- Supports the floor of a thermoformed polypropylene tub under a solvent bottle, and ties the tub to its base plate. Three stand under each of four bottles: 2,400 a year.
- The underside of the tub's floor is 23.5 mm above the top of the base plate.
- The bottle stands on a ring between 48 and 58 mm radius; the spacers are centred at 53 mm.
- A 2.9 × 13 mm tapping screw comes up through the 5 mm base plate at each place.
- A full 2 L bottle weighs up to 3.6 kg, so each spacer carries about 12 N.
- The tub's floor must not be pierced. Spilt solvent may reach the spacer.

The floor has to stay whole, so the upper end is welded to it and only the lower end takes a screw. For the weld the spacer must be polypropylene, like the tub.

Its shape is the simplest that does both jobs: a piece of 16 mm rod, drilled and parted off at 23.5 mm. No mould is needed, and one lathe operation makes it.

Strength doesn't set the diameter, as 12 N on about 200 mm² is nothing. The bottle's ring does: 16 mm covers its 10 mm width with 3 mm to spare on each side, and gives the weld a broad foot.

The hole is 2.3 mm, about 0.8 of the screw's diameter, so that the thread forms in the soft plastic without splitting it. It runs right through, which makes both ends alike. The screw enters 8 mm.

The model, in FreeCAD:

```python
"""Tub spacer."""

import FreeCAD as App
import Part
from FreeCAD import Vector

WELL_Z = 34
TUB_T = 2.5
TUB_BASE_Z = (3, 8)
TUB_LIFT = WELL_Z - TUB_T - TUB_BASE_Z[1]
TUB_SPACER_D = 16
SPACER_PILOT = 2.3


def ring(outer, inner, z0, z1):
    base = Vector(0, 0, z0)
    body = Part.makeCylinder(outer / 2, z1 - z0, base)
    return body.cut(Part.makeCylinder(inner / 2, z1 - z0, base))


d = TUB_SPACER_D
length = TUB_LIFT

result = ring(d, SPACER_PILOT, 0, length)
Part.show(result)
```
